- Top half of a 100 g quadcopter's body, arms and rotor pods; 50,000 a year.
- Datum: centre of the craft, z up from the joint with the lower shell, nose to -y (mm).
- Rotors at (±79.5, ±79.5): 4.7 stems pass upward; blades of radius 62 sweep down to z 14.
- Motors, 8 across, 12.4 inboard of each rotor, 39° from x: hold their tops down at z 9.4.
- Motor holders: ears at (11.3, ±8.4) and (-24.5, 0) from each rotor, x outboard along that line, tops at z -2.6, clamped from below by 1.4 screws.
- Guard pegs, 3.15 across, 15.8 outboard of each rotor at 35.3°, up to z 6.9.
- Camera pins, 4 across, axis y -52, z -8.2, 8.4 to 10 either side of centre: keep them down under 15 N each. When the camera looks straight down, its lug stands up to z 3.2, 1.6 thick and 6.5 to either side: stop it there.
- Power switch at (0, 17.7) reaches z 7.3.
- Battery top z -5.2; keep it down at the tail.
- Canopy sits at z 4.5, held by 1.4 screws from below at (±13.5, 38.2) and (±20.5, -34) and placed by 1.5 pins at (±20.5, -26). The underside of its top panel is at z 12.9 over the centre.
- Lower shell: 1.4 screws come up at (±31.7, ±38.2), through bosses that end at z -1.6. Ribs 0.9 thick cross its arms, 15.5 and 42 inboard of (±69.9, ±72) on a line 41.5° from x.
- Light boards in the arms: hold them down at (±50.4, ±54.8), z -1.9.

The shell must join four drives, a camera and a battery to one light body, so I mould it in ABS with 0.9 mm walls. Arms, pods and motor caps are one piece, which saves joints.

The caps rise to 12.8, under the blades. Two ribs in each bear on the motor at 9.4. Bosses 2.8 mm across, with 1.1 mm pilots, come down on the holders' ears at -2.6, so one screw clamps holder and shells together. A sleeve of 3.2 mm bore steadies each guard peg near its tip.

The switch stands above the deck, so the deck has a window. A bridge crosses it and carries the sprue post, from which the shell fills; its mark is out of sight in the finished craft.

Two fingers cap the camera's pins with 0.1 mm clearance. A web ties each finger to the nose wall, because a thumb on the camera would otherwise bend it. Two rails roof the battery near its mouth. Keys reach 1.2 mm into the lower shell's arms and keep the halves from sliding.

CAD program (FreeCAD, mm):

```python
"""Upper shell."""

import FreeCAD as App
import Part
from FreeCAD import Vector
from math import atan2, cos, degrees, hypot, radians, sin, sqrt, tan

Z = Vector(0, 0, 1)
WALL = 0.9
DRAFT = 0.6  # degrees, on ribs, bosses and bores
ROTOR_SPACING = 159
CORNERS = {"front left": (1, -1), "front right": (-1, -1), "rear right": (-1, 1), "rear left": (1, 1)}
ARM_DEPTH = 4.5  # of each shell
CEILING = ARM_DEPTH - WALL
ARM_PROFILE = [(0, 0), (0.05, 1.3), (3.2, ARM_DEPTH)]  # (inset, height)
ARM_TIP, ARM_ANGLE = (69.9, 72), 41.5  # where an arm's centre line enters its pod
ARM_RIBS = (-15.5, -42)  # along the arm
ARM_SCREW, LIGHT_AT = -51, -28  # along the arm
KEY_L, KEY_T, KEY_DEPTH = 4, 1.1, 1.2  # the upper shell's shear keys, which bear on the ribs in the lower shell's arms
SMOOTH = True
REAR_ARM = [(15, 40, 1.05), (70.5, 82.7, 0.7), (79.5, 70.3, 0.7)]
WAIST = [(30.5, 20.5, 1), (26.7, 14.1, 1, SMOOTH), (24.7, 6.4, 1, SMOOTH), (24.7, -1.4, 1, SMOOTH), (25.5, -8.4, 1, SMOOTH), (27.1, -13.7, 1, SMOOTH), (30.1, -19.1, 1, SMOOTH), (34.6, -24.6, 1)]
CROSS = REAR_ARM + WAIST + [(x, -y, k) for x, y, k in reversed(REAR_ARM)]
TAIL_Y, NOSE_Y = 52, -63.4
TAIL = [(13.8, TAIL_Y, 0.35), (22.4, 45.4, 0.6)]
NOSE = [(25.8, -50.3, 1), (21, -57.2, 0.9, SMOOTH), (14.8, -62, 0.8), (0, NOSE_Y, 0.8, SMOOTH)]
FUSELAGE = TAIL + [(22.4, 26, 0.9), (20.5, 14, 0.65), (20.5, -9, 0.65), (25.8, -26, 1)] + NOSE
PLINTH_PROFILE = [(0, 0), (0.2, ARM_DEPTH)]
BELLY = 16.5
BELLY_FLOOR = WALL - BELLY
EYE_AT, EYE_R = (20.4, -57.2), 2.3  # the studs at the corners of the nose
RAIL_X, RAIL_Y = 9.9, (31, 50.5)  # the two rails that roof the battery channel from its mouth
DECK_WINDOW = [(RAIL_X - 0.2, 49.5, 0), (RAIL_X - 0.2, RAIL_Y[0] - 0.2, 0), (17.5, RAIL_Y[0] - 0.2, 0), (17.5, 17, 0), (18.9, 14, 0), (18.9, -14, 0), (18, -17, 0), (18, -37.5, 0),
               (22.5, -39, 0), (22.5, -50, 0), (17.5, -55.5, 0), (13.5, -58.5, 0), (11, -58.5, 0), (11, -49.5, 0), (3.5, -49.5, 0), (3.5, -57, 0)]
BRIDGE_X, BRIDGE_W, BRIDGE_T, SPRUE_D = DECK_WINDOW[4][0], 5, 1.6, 3.2  # the bridge across that window and the sprue post on it
POD_ANGLE, DRIVE_ANGLE = 35.3, 39  # from x: the pod's long axis, and the line from motor to rotor
POD_R, LOBE_R, LOBE_AT = 14.5, 12.6, 8.3
POD_TOP = 8.2
POD_PROFILE = [(0, 0), (0.7, POD_TOP - 1.6), (2.1, POD_TOP)]
DOME = [(17, -1), (12.3, 4.9), (11.2, 5), (10.8, 5.9), (8.1, 6.7), (7.6, 7.7), (4, 9)]  # (radius, height)
HOOD_RAMP = [(-4.5, -1), (5.5, 9.8)]  # (outboard, height)
ARC_R, ARC_W, ARC_SPAN = 10.7, 1, 110
STEM_HOLE = 5.8
CAP_TOP = 12.8
CAP = [(6.1, 0), (5.25, CAP_TOP - 0.3), (4.95, CAP_TOP)]
CAP_VENTS, CAP_VENT_W = [(54, 6.8), (117, 4.8)], 2  # (angle to either side, height of the foot)
DUCT = [(2.2, -1, 1), (2.2, -5.5, 1), (1.2, -6.5, 1)]  # the lead duct on each cap's inboard side
DUCT_PROFILE = [(0, 0), (0.2, CAP_TOP - 1.2), (0.9, CAP_TOP - 0.4)]
PEG_AT, PEG_D = 15.8, 3.2  # the guard's peg
PEG_SLEEVE = 4
EAR_R = 14.1
EAR_ANGLE = 36.5
TAIL_EAR = 24.5
EAR_T = 1
EARS = [(EAR_R * cos(radians(a)), EAR_R * sin(radians(a))) for a in (EAR_ANGLE, -EAR_ANGLE)] + [(-TAIL_EAR, 0)]
PIP_D = 1
PIP_H = 0.3
PIP_PITCH = 1.8
POD_PIP = 4.9
SCREW_D = 1.4
PILOT = 1.1
CLEAR = 1.6
BOSS_D = 2 * SCREW_D
PILOT_DEPTH = 4.7  # 0.6 mm or more past each screw's tip
ARM_SEAT = -2.6  # where the head of an arm screw bears
RING_AT = (13.5, 38.2)
CANOPY_SCREWS = [(s * x, y) for x, y in (RING_AT, (20.5, -34)) for s in (1, -1)]
CANOPY_PINS = [(s * 20.5, -26) for s in (1, -1)]
MODULE = 0.4
PINION_TEETH = 9
GEAR_TEETH = 53
CENTRES = MODULE * (PINION_TEETH + GEAR_TEETH) / 2
MOTOR_D = 8
MOTOR_L = 16
MOTOR_Z = -6.6
BOARD_T = 0.8
LIGHT_TOP = -CEILING + WALL + BOARD_T
CAMERA_Y, CAMERA_Z, CAMERA_R, CAMERA_HALF = -52, -8.2, 8.5, 7.6
PIVOT_D = 4
ORING_GAP = 0.8
BAY = CAMERA_HALF + ORING_GAP
LUG_T = 1.6
LUG_L = 6.5
FINGER_WEB = [(-3, 0.2), (-6.8, 1.4)]  # its lower edge, clear of the lower shell's wall beside the camera and of the tab on it: (y from the pin, height)
CASE_W = 27.6
CASE_H = 10.4
CASE_PLAY, HEADROOM = 0.2, 0.3
CHANNEL_X, CHANNEL_TOP = CASE_W / 2 + CASE_PLAY, BELLY_FLOOR + CASE_H + HEADROOM


def places(x, y, angle):
    """The same place on each of the four arms."""
    return [App.Placement(Vector(sx * x, sy * y, 0), App.Rotation(Z, degrees(atan2(sy * sin(radians(angle)), sx * cos(radians(angle)))))) for sx, sy in CORNERS.values()]


PODS = places(ROTOR_SPACING / 2, ROTOR_SPACING / 2, POD_ANGLE)
DRIVES = places(ROTOR_SPACING / 2, ROTOR_SPACING / 2, DRIVE_ANGLE)
ARMS = places(*ARM_TIP, ARM_ANGLE)
MOTORS = [drive * App.Placement(Vector(-CENTRES, 0, 0), App.Rotation()) for drive in DRIVES]
SENSE = {name: x * y for name, (x, y) in CORNERS.items()}  # +1 is anticlockwise from above


def at_each(frames, *solids):
    return [solid.transformed(frame.toMatrix()) for frame in frames for solid in solids]


def ring(points, z):
    return Part.makePolygon([Vector(x, y, z) for x, y in points + points[:1]])


def ruled(wires):
    """A straight loft through the wires, with true planes where its sides are flat."""
    faces = list(Part.makeLoft(wires, True, True).Faces)
    for n, face in enumerate(faces):
        if isinstance(face.Surface, Part.BSplineSurface):
            u0, u1, v0, v1 = face.ParameterRange
            a, b, c, d = (face.valueAt(u, v) for u, v in ((u0, v0), (u1, v0), (u1, v1), (u0, v1)))
            middle = face.valueAt((u0 + u1) / 2, (v0 + v1) / 2)
            if (middle - (a + b + c + d) * 0.25).Length < 1e-7 and abs((b - a).cross(d - a).normalize().dot(c - a)) < 1e-7:
                faces[n] = Part.Face(Part.makePolygon([a, b, c, d, a]))
    skin = Part.makeCompound(faces)
    skin.sewShape()
    return Part.makeSolid(skin.Shells[0])


def rib(x0, x1, y0, y1, root, tip, draft=DRAFT):
    """A block of these sizes at its tip, which grows toward its root."""
    (x0, x1), (y0, y1), grow = sorted((x0, x1)), sorted((y0, y1)), abs(tip - root) * tan(radians(draft))
    return ruled([ring([(x0 - g, y0 - g), (x1 + g, y0 - g), (x1 + g, y1 + g), (x0 - g, y1 + g)], z) for g, z in ((grow, root), (0, tip))])


def post(x, y, d, root, tip, draft=DRAFT):
    """A boss or core pin of this diameter at its tip, which grows toward its root."""
    base, way, length = Vector(x, y, root), Vector(0, 0, 1 if tip > root else -1), abs(tip - root)
    if draft:
        return Part.makeCone(d / 2 + length * tan(radians(draft)), d / 2, length, base, way)
    return Part.makeCylinder(d / 2, length, base, way)


def pilot(x, y, mouth, way=1):
    """The cored hole for a tapping screw, upward or downward."""
    return post(x, y, PILOT + 0.05 - 2 * PILOT_DEPTH * tan(radians(DRAFT)), mouth, mouth + way * PILOT_DEPTH)


def mitre(a, b, c, offset):
    """The corner b of a path, moved to the right of it."""
    normals = [((q[1] - p[1]) / (n := hypot(q[0] - p[0], q[1] - p[1])), (p[0] - q[0]) / n) for p, q in ((a, b), (b, c))]
    reach = offset / (1 + normals[0][0] * normals[1][0] + normals[0][1] * normals[1][1])
    return tuple(b[i] + reach * (normals[0][i] + normals[1][i]) for i in (0, 1))


def inward(profile, wall):
    """The profile of the room behind a wall. It runs on past the rim."""
    if not wall:
        return profile
    (i0, z0), (i1, z1) = profile[:2]
    lean = (i1 - i0) / (z1 - z0)
    path = [(i0 - 3 * lean, z0 - 3), (i0 - 2 * lean, z0 - 2), *profile[1:], (profile[-1][0] + 1, profile[-1][1])]
    first, *rest = [mitre(a, b, c, wall) for a, b, c in zip(path, path[1:], path[2:])]
    if len(rest) > 1 and rest[-1][1] < rest[-2][1] + 0.1:  # a small edge break leaves a plain corner inside
        rest[-2:] = [(first[0] + lean * (rest[-1][1] - first[1]), rest[-1][1])]
    return [(first[0] + lean * (z0 - 1 - first[1]), z0 - 1), *rest]


def whole(half):
    return half + [(-p[0], *p[1:]) for p in reversed(half) if p[0]]


def plan(half, inset=0):
    points = whole(half)
    return [mitre(points[i - 1], p, points[(i + 1) % len(points)], inset) for i, p in enumerate(points)]


def spline(points, parameters):
    curve = Part.BSplineCurve()
    curve.interpolate(Points=points, Parameters=parameters)
    return curve.toShape()


def faceted(half, profile, wall=0, way=1, inset=0):
    """A body on a symmetric outline, whose sides follow the profile upward or downward. With a wall: the room in it."""
    points, wires = whole(half), []
    levels = [inward([(i * p[2] + inset, z) for i, z in profile], wall) for p in points]
    corners = [i for i, p in enumerate(points) if len(p) == 3] + [len(points)]
    for n in range(len(levels[0])):
        spots = [Vector(*mitre(points[i - 1], p, points[(i + 1) % len(points)], levels[i][n][0]), way * levels[i][n][1]) for i, p in enumerate(points)]
        runs = [(spots + spots[:1])[a:b + 1] for a, b in zip(corners, corners[1:])]
        steps = [[hypot(q[0] - p[0], q[1] - p[1]) for p, q in zip(points[a:b], (points + points[:1])[a + 1:b + 1])] for a, b in zip(corners, corners[1:])]
        wires.append(Part.Wire([Part.makeLine(*run) if len(run) == 2 else spline(run, [sum(step[:k]) / sum(step) for k in range(len(run))]) for run, step in zip(runs, steps)]))
    return ruled(wires)


def egg(big, small, apart, profile, wall=0):
    """A body on two circles and their tangents, the small one along x."""
    c, wires = (big - small) / apart, []
    s = sqrt(1 - c * c)
    for inset, z in inward(profile, wall):
        a, b = big - inset, small - inset
        p = [Vector(x, y, z) for x, y in ((a * c, a * s), (-a, 0), (a * c, -a * s), (apart + b * c, -b * s), (apart + b, 0), (apart + b * c, b * s))]
        wires.append(Part.Wire([Part.Arc(*p[:3]).toShape(), Part.makeLine(p[2], p[3]), Part.Arc(*p[3:]).toShape(), Part.makeLine(p[5], p[0])]))
    return ruled(wires)


def turned(profile, wall=0):
    """A round body on a profile of (radius, height). With a wall: the room in it."""
    path = [Vector(-i, 0, z) for i, z in inward([(-r, z) for r, z in profile], wall)]
    foot, top = Vector(0, 0, path[0].z), Vector(0, 0, path[-1].z)
    return Part.Face(Part.makePolygon([foot, *path, top, foot])).revolve(Vector(), Z, 360)


def prism(points, z0, z1):
    return Part.Face(ring(points, z0)).extrude(Vector(0, 0, z1 - z0))


def side_prism(points, x0, x1):
    """A prism along x on points of (y, z)."""
    return Part.Face(Part.makePolygon([Vector(x0, y, z) for y, z in points + points[:1]])).extrude(Vector(x1 - x0, 0, 0))


def sector(r0, r1, span, z0, z1):
    face = Part.Face(Part.makePolygon([Vector(r, 0, z) for r, z in ((r0, z0), (r1, z0), (r1, z1), (r0, z1), (r0, z0))]))
    return face.revolve(Vector(), Z, span).rotated(Vector(), Z, -span / 2)


def eyes(wall, height):
    stud = turned([(EYE_R, 0), (EYE_R - 0.15, height - 1.1), (EYE_R - 1, height)], wall)
    return at_each([App.Placement(Vector(s * EYE_AT[0], EYE_AT[1], 0), App.Rotation(Z, 90)) for s in (1, -1)], stud)


def upper_body(wall=0):
    """Arms, plinth, pods and motor caps from outside; with a wall, the room in them."""
    (u0, z0), (u1, z1) = HOOD_RAMP
    back = wall * hypot(u1 - u0, z1 - z0) / (z1 - z0)
    ramp = side_prism([(u0 + back, z0 - 0.001), (u1 + back, z1), (30, z1), (30, z0 - 0.001)], -20, 20).rotated(Vector(), Z, -90)
    pod = egg(POD_R, LOBE_R, LOBE_AT, POD_PROFILE, wall).common(turned(DOME, wall).fuse(ramp))
    cap = turned(CAP, wall).rotated(Vector(), Z, CAP_VENTS[0][0])  # its seam runs through a vent
    cap = cap.fuse(faceted(DUCT, DUCT_PROFILE, wall).rotated(Vector(), Z, -90)).removeSplitter()
    body = faceted(CROSS, ARM_PROFILE, wall)
    body = body.fuse(faceted([(*p[:2], 1, *p[3:]) for p in FUSELAGE], PLINTH_PROFILE, wall))
    body = body.multiFuse(at_each(PODS, pod))
    body = body.multiFuse(at_each(MOTORS, cap))
    body = body.multiFuse(eyes(wall, 2.6))
    return body.removeSplitter()


def cap_vents():
    half = CAP_VENT_W / 2 - 0.2
    return at_each(MOTORS, *[rib(MOTOR_D / 2 + 0.4, CAP[0][0] + 0.5, -half, half, CAP_TOP + 0.3, foot, 3).rotated(Vector(), Z, s * angle) for angle, foot in CAP_VENTS for s in (1, -1)])


def make_upper_shell():
    ear_top, finger = -CEILING + EAR_T, PIVOT_D / 2 - 0.1
    inside = []
    for x, y in EARS[:2]:
        boss = rib(0, 4, -0.6, 0.6, POD_TOP, 0.2).rotated(Vector(), Z, degrees(atan2(y, x - LOBE_AT)))
        inside += at_each(DRIVES, boss.translated(Vector(x, y, 0)))
    # Webs tie the camera's fingers to the nose, against a thumb that pushes the camera onto its stop
    (y0, z0), (y1, z1) = FINGER_WEB
    relief = side_prism([(CAMERA_Y + y0, z0), (CAMERA_Y + y1, z1), (NOSE_Y - 1, z1), (NOSE_Y - 1, z0 - 1), (CAMERA_Y + y0, z0 - 1)], -2 * BAY, 2 * BAY)
    inside += [rib(s * (BAY + 0.15), s * (BAY + 0.15 + WALL), NOSE_Y, CAMERA_Y, CEILING + 0.4, z0).cut(relief) for s in (1, -1)]
    mid_wall = upper_body(WALL / 2)
    inside = [piece.common(mid_wall) for piece in inside]

    # Keys keep the halves of each arm from sliding on each other
    blocks = at_each(ARMS, *[rib(u - WALL / 2 - 0.1 - KEY_L, u - WALL / 2 - 0.1, -14, 14, ARM_DEPTH, -KEY_DEPTH) for u in ARM_RIBS])
    above = Part.makeBox(2 * ROTOR_SPACING, 2 * ROTOR_SPACING, ARM_DEPTH, Vector(-ROTOR_SPACING, -ROTOR_SPACING, 0))
    upper_arms = faceted(CROSS, ARM_PROFILE, WALL / 2)
    lower_arms = faceted(CROSS, ARM_PROFILE, WALL + 0.1, -1)
    core = faceted(CROSS, [(0, -2), (0.2, ARM_DEPTH)], inset=WALL + 0.1 + KEY_T)
    keys = [block.common(upper_arms).common(above).fuse(block.common(lower_arms)).cut(core) for block in blocks]

    shell = upper_body().cut(upper_body(WALL))
    shell = shell.multiFuse(inside)
    shell = shell.multiFuse(keys)
    # Ribs in the caps bear on the motors and hold them down in their seats
    shell = shell.multiFuse(at_each(MOTORS, *[rib(-WALL / 2, WALL / 2, s * (MOTOR_D / 2 - 1.2), s * (MOTOR_D / 2 + 0.9), CAP_TOP - WALL / 2, MOTOR_Z + MOTOR_L) for s in (1, -1)]))
    # Screw bosses, the guards' sleeves and the posts on the light boards
    shell = shell.multiFuse(at_each(DRIVES, *[post(x, y, BOSS_D, POD_TOP - 0.8 if x > 0 else ARM_DEPTH - 0.5, ear_top) for x, y in EARS]))
    shell = shell.multiFuse(at_each(ARMS, post(ARM_SCREW, 0, BOSS_D, CEILING + 0.4, ARM_SEAT + EAR_T), post(LIGHT_AT + 2, 0, 1.4, CEILING + 0.4, LIGHT_TOP)))
    shell = shell.multiFuse(at_each(PODS, post(PEG_AT, 0, PEG_D + 2 * WALL + 0.2, POD_TOP - 0.5, PEG_SLEEVE)))
    pips = []
    for pod, sense in zip(PODS, SENSE.values()):
        pips += at_each([pod], *[post(POD_PIP, y, PIP_D, POD_TOP - 0.1, POD_TOP + PIP_H, 10) for y in ((0,) if sense < 0 else (PIP_PITCH / 2, -PIP_PITCH / 2))])
    shell = shell.multiFuse(pips)
    # Fingers that cap the camera's pins, with the stops for looking down
    for s in (1, -1):
        shell = shell.fuse(rib(s * (BAY + 0.15), s * (BAY + 0.15 + WALL), CAMERA_Y - finger, CAMERA_Y + finger, CEILING + 0.4, CAMERA_Z + PIVOT_D / 2 + 0.1))
        shell = shell.fuse(rib(s * (LUG_L - 2.5), s * (BAY + 0.6), CAMERA_Y - LUG_T / 2 - 1.5 * WALL, CAMERA_Y - LUG_T / 2 - 0.02, CEILING + 0.4, CAMERA_Z + CAMERA_R + 1.2))
    shell = shell.removeSplitter()
    shell = shell.cut(at_each(DRIVES, *[pilot(x, y, ear_top) for x, y in EARS]))
    shell = shell.cut(at_each(ARMS, pilot(ARM_SCREW, 0, ARM_SEAT + EAR_T)))
    # Openings of the pods: stem, guard peg, arc vent, cap vents
    shell = shell.cut(at_each(PODS, post(0, 0, STEM_HOLE, POD_TOP - 2, POD_TOP + 1, 0), post(PEG_AT, 0, PEG_D, PEG_SLEEVE - 0.5, POD_TOP + 0.1), post(PEG_AT, 0, PEG_D, PEG_SLEEVE, PEG_SLEEVE + 0.5, 30), sector(ARC_R - ARC_W / 2, ARC_R + ARC_W / 2, ARC_SPAN, POD_TOP - 1.5, POD_TOP + 1)))
    shell = shell.cut(cap_vents())
    # The deck under the canopy has a window, and a bridge across it. The shell fills from the post on the bridge, which ends under the top panel
    shell = shell.cut(prism(plan(DECK_WINDOW), CEILING - 0.1, ARM_DEPTH + 1))
    shell = shell.multiFuse([rib(-BRIDGE_X - 1, BRIDGE_X + 1, -BRIDGE_W / 2, BRIDGE_W / 2, ARM_DEPTH, ARM_DEPTH - BRIDGE_T), post(0, 0, SPRUE_D, ARM_DEPTH, CAP_TOP, 1)])
    # Rails over the battery, with a lead-in at the mouth
    lead_in = side_prism([(RAIL_Y[1] - 2, CHANNEL_TOP), (RAIL_Y[1] + 1, CHANNEL_TOP), (RAIL_Y[1] + 1, CHANNEL_TOP + 1)], -CHANNEL_X, CHANNEL_X)
    shell = shell.multiFuse([rib(s * RAIL_X, s * (RAIL_X + WALL - 0.1), *RAIL_Y, CEILING + 0.4, CHANNEL_TOP).cut(lead_in) for s in (1, -1)])
    shell = shell.removeSplitter()
    shell = shell.cut([post(x, y, CLEAR, CEILING - 0.1, ARM_DEPTH + 1, 0) for x, y in CANOPY_SCREWS + CANOPY_PINS])
    return shell


result = make_upper_shell()
Part.show(result)
```
